Two a year of the piece that hangs a robot's head on its neck and takes the push that nods and leans it. Datum: centre of the tilt axis, which runs sideways.

- Pivots: two 5 mm shoulder screws on the tilt axis, in flanged bushes of 7 mm outside, 5 mm long with their 1 mm flange. The flanges lie inside, against faces 23 mm from centre. Screw heads start 31.9 mm from centre.
- The neck, 38.1 mm round, rises through the middle to 7 mm above the axis. The head tilts 25 degrees and rolls 15 degrees each way about the centre.
- The head's plate lies flat, its underside 8.7 mm above the axis, with M3 screws at (±27, ±14) mm.
- Two pushrods end in ball studs, M2, at axis height and 30.5 mm behind it; their feet bear 44 mm from centre, and the balls' own centres lie 4 mm further out. Each pushes or pulls with up to 100 N.

The neck comes up through the middle, so the piece is a ring round it. It is profiled from 15.9 mm 6061 plate, thick enough to take pivots, rod studs and plate screws in one part.

The window is 46 mm wide and 50 mm long. At 25 degrees of tilt its lower edge still clears the neck by 0.6 mm, so a shorter window would soon touch. The side walls are 8 mm thick: they hold the 5 mm bushes in reamed 7 mm bores, leave metal beside the M3 threads, and end 0.9 mm short of the pivot screws' heads.

Behind, the wall grows to 11 mm and runs out in two arms to 44 mm from centre, where the ball studs screw in. A 100 N push, 17 mm outside the ring, bends an arm with about 1.7 N m: some 4 MPa. Stiffness there keeps play out of the head.

The model, in build123d:

```python
"""Head yoke. The origin lies 28 mm above the centre of the tilt axis; +y points behind."""

import math
from build123d import *

PLATE = 4.76
PITCH = {2: 0.4, 3: 0.5, 4: 0.7, 5: 0.8, 6: 1, 8: 1.25}
COLUMN_TOP = 968
BASE_FLANGE = 6
PAN_Z = COLUMN_TOP + BASE_FLANGE
GIMBAL_Z = 146
TILT_BUSH = (5, 7, 5, 11, 1)
HEAD_Z = 1148  # it puts the crown at the overall height
PIVOT = PAN_Z + GIMBAL_Z - HEAD_Z
HEAD_PLATE_TOP = -14.5
HEAD_PLATE_Z = HEAD_PLATE_TOP - PLATE
RING, RING_WINDOW, RING_T, RING_ARM, RING_SCREWS = (31, 31), (23, 25), 15.875, (44, 30.5), [(x, y) for x in (-27, 27) for y in (-14, 14)]
CUT = Mode.SUBTRACT
SIDES = (1, -1)
X = Vector(1, 0, 0)
Z = Vector(0, 0, 1)


def at(point, way=Z, x=None):
    """A place whose z axis points along way."""
    return Plane(origin=tuple(point), x_dir=x, z_dir=way).location


def mirrored(half):
    """The corners of one side, followed by those of the other."""
    return [*half, *[(-p[0], *p[1:]) for p in reversed(half) if p[0]]]


def corners(points):
    """For each corner (x, y[, radius]) of a closed outline: its point, radius, the ways in and out, and the angle that it turns to the left."""
    spots = [Vector(p[0], p[1]) for p in points]
    for k, p in enumerate(points):
        a, b = (spots[k] - spots[k - 1]).normalized(), (spots[(k + 1) % len(spots)] - spots[k]).normalized()
        yield spots[k], p[2] if len(p) > 2 else 0, a, b, math.atan2(a.cross(b).Z, a.dot(b))


def outline(points):
    """A face of lines and arcs through corners (x, y[, radius])."""
    ends, edges = [], []
    for p, r, a, b, turn in corners(points):
        reach = r * math.tan(abs(turn) / 2)
        ends.append((p - a * reach, p + b * reach))
        if reach > 1e-6:
            edges.append(Edge.make_tangent_arc(ends[-1][0], a, ends[-1][1]))
    edges += [Edge.make_line(u[1], v[0]) for u, v in zip(ends, ends[1:] + ends[:1]) if (u[1] - v[0]).length > 1e-6]
    face = Face(Wire(edges))
    return face if face.normal_at().Z > 0 else -face


def oblong(x0, x1, y0, y1, r=0):
    return [(x0, y0, r), (x1, y0, r), (x1, y1, r), (x0, y1, r)]


def turned(points):
    """The solid of revolution about z of corners (r, z[, radius])."""
    return Solid.revolve(Plane.XZ * outline(points), 360, Axis.Z)


def drilled(holes):
    """The rooms of holes, each a dict: at, along, d, depth; tap and tap_depth; countersink; ream. A thread is drawn at its major diameter."""
    rooms = []
    for h in holes:
        core = h.get("ream", h["d"]) / 2
        side = [(h["tap"] / 2, 0), (h["tap"] / 2, h["tap_depth"]), (core, h["tap_depth"])] if "tap" in h else [(core, 0)]
        if "countersink" in h:
            side = [(h["countersink"] / 2, 0), (core, h["countersink"] / 2 - core)]
        rooms.append(at(h["at"], h["along"]) * turned([(0, 0), *side, (core, h["depth"]), (0, h["depth"] + 0.6 * core)]))
    return rooms


def tapped(start, way, m, deep, through=False):
    """A tapped hole: the drill goes on past the thread."""
    deep += 2 * PITCH[m] * through
    return dict(at=tuple(start), along=tuple(way), d=round(m - PITCH[m], 1), depth=round(deep + 2 * PITCH[m], 2), tap=m, tap_depth=round(deep, 2))


def plain(start, way, d, deep, **more):
    return dict(at=tuple(start), along=tuple(way), d=d, depth=deep, **more)


def reamed(start, way, d, deep):
    return plain(start, way, round(d - 0.2, 1), deep + 2, ream=d)


def ring_outlines():
    (w, l), (reach, y) = RING, RING_ARM
    return mirrored([(w, -l, 5), (w, y - 5.5, 5), (reach, y - 5.5, 1), (reach, y + 5.5, 1)]), oblong(-RING_WINDOW[0], RING_WINDOW[0], -RING_WINDOW[1], RING_WINDOW[1], 5)


def ring_holes():
    sides = [h for s in SIDES for h in (reamed((s * RING[0], 0, PIVOT), -X * s, TILT_BUSH[1], RING[0] - RING_WINDOW[0]), tapped((s * RING_ARM[0], RING_ARM[1], PIVOT), -X * s, 2, 5))]
    return [tapped((x, y, HEAD_PLATE_Z), -Z, 3, 7) for x, y in RING_SCREWS], sides


outer, window = ring_outlines()
with BuildPart() as yoke:
    with BuildSketch(Plane.XY.offset(HEAD_PLATE_Z)):
        add(outline(outer))
        add(outline(window), mode=CUT)
    extrude(amount=-RING_T)
    add(drilled(sum(ring_holes(), [])), mode=CUT)

result = yoke.part
```
